This is the fixed outer panel ahead of the sweeper's left door. It also surrounds the charging flap.

Origin: the lower front corner of the seams; u rearward, v up. The seams run from u = 0 to 369 at the foot and from 0 to 216 at the top, v = 452, so the rear seam slopes along the door. All neighbours are ABS panels; the door's rim is turned 12 mm inward, and seams are 3 mm wide. The flap is 166 × 120 mm at its face, centred at u = 117, v = 366, and needs about 3 mm of air all round.

A steel sheet lies 41 mm behind the outer face; fixings reach across from it. The panel carries only wind, washing and leaning hands. It stands in full sun, and shows. 100 a year.

One hundred a year suits vacuum forming: one cheap form, and a router for the edges. The panel is ABS with a nominal 5 mm wall, painted.

A flat sheet would ripple and show its cut edge. So the border is turned in by 12 mm, like the door's, with an 8 mm round edge and 3° of draft to release it from the form. The rim stiffens the panel and gives each seam a clean shadow.

ABS grows about 1 mm more than steel over 369 mm when 40 °C warmer, which the 3 mm seams take.

The flap's opening is 172 × 126 mm with 15 mm corners, cut after forming. Above it only about 21 mm of face remains, so that strip depends on the turned rim for its stiffness. The face has no screw holes; fixings can be bonded behind it.

The part in CadQuery (millimetres):

```python
"""Front quarter left. x runs rearward from the front axle, y up from the floor, and z = 0 is the outer face; the lower front corner of the seams lies at x = -236, y = 440."""

import math
import cadquery as cq

WALL = 5  # formed ABS
BELT = 440
CANT = 892
SEAM = 3  # gap between panels
NOSE_SEAM = -236
DOOR_TOP, DOOR_FOOT = (-20, 932), (133, 636)
TRAY_DEPTH, TRAY_EDGE, TRAY_DRAFT = 12, 8, 3
FLAP = (-204, -34, 744, 868)


def shifted(points, move):
    """The corners of an anticlockwise polygon after its sides have moved outward."""
    lines = []
    for a, b in zip(points, points[1:] + points[:1]):
        length = math.hypot(b[0] - a[0], b[1] - a[1])
        x, y = (b[1] - a[1]) / length, (a[0] - b[0]) / length
        lines.append((x, y, x * a[0] + y * a[1] + move))
    return [((c * e - b * f) / (a * e - b * d), (a * f - c * d) / (a * e - b * d)) for (a, b, c), (d, e, f) in zip(lines[-1:] + lines[:-1], lines)]


def tray(corners, inset):
    """A panel's body under z = 0. Corners run anticlockwise along the seams: (u, v, radius)."""
    points = [c[:2] for c in corners]
    draft = math.radians(TRAY_DRAFT)
    height = TRAY_DEPTH - inset
    foot_move = -inset / math.cos(draft) - SEAM / 2
    feet = shifted(points, foot_move)
    tops = shifted(points, foot_move - height * math.tan(draft))
    body = (
        cq.Workplane("XY", origin=(0, 0, -TRAY_DEPTH))
        .polyline(feet).close()
        .workplane(offset=height)
        .polyline(tops).close()
        .loft(ruled=True)
    )
    for top, foot, corner in zip(tops, feet, corners):
        middle = ((top[0] + foot[0]) / 2, (top[1] + foot[1]) / 2, -(inset + TRAY_DEPTH) / 2)
        body = body.edges(cq.selectors.NearestToPointSelector(middle)).fillet(corner[2] - inset)
    return body.faces(">Z").edges().fillet(TRAY_EDGE - inset)


front_quarter = [(NOSE_SEAM, BELT, 10), (DOOR_FOOT[0], BELT, 10), (DOOR_TOP[0], CANT, 12), (NOSE_SEAM, CANT, 10)]

u0, u1, v0, v1 = FLAP
grow = 1
window = (
    cq.Workplane("XY")
    .center((u0 + u1) / 2, (v0 + v1) / 2)
    .rect(u1 - u0 + 2 * grow, v1 - v0 + 2 * grow)
    .extrude(40, both=True)
    .edges("|Z")
    .fillet(14 + grow)
)

result = tray(front_quarter, 0).cut(tray(front_quarter, WALL)).cut(window)
```
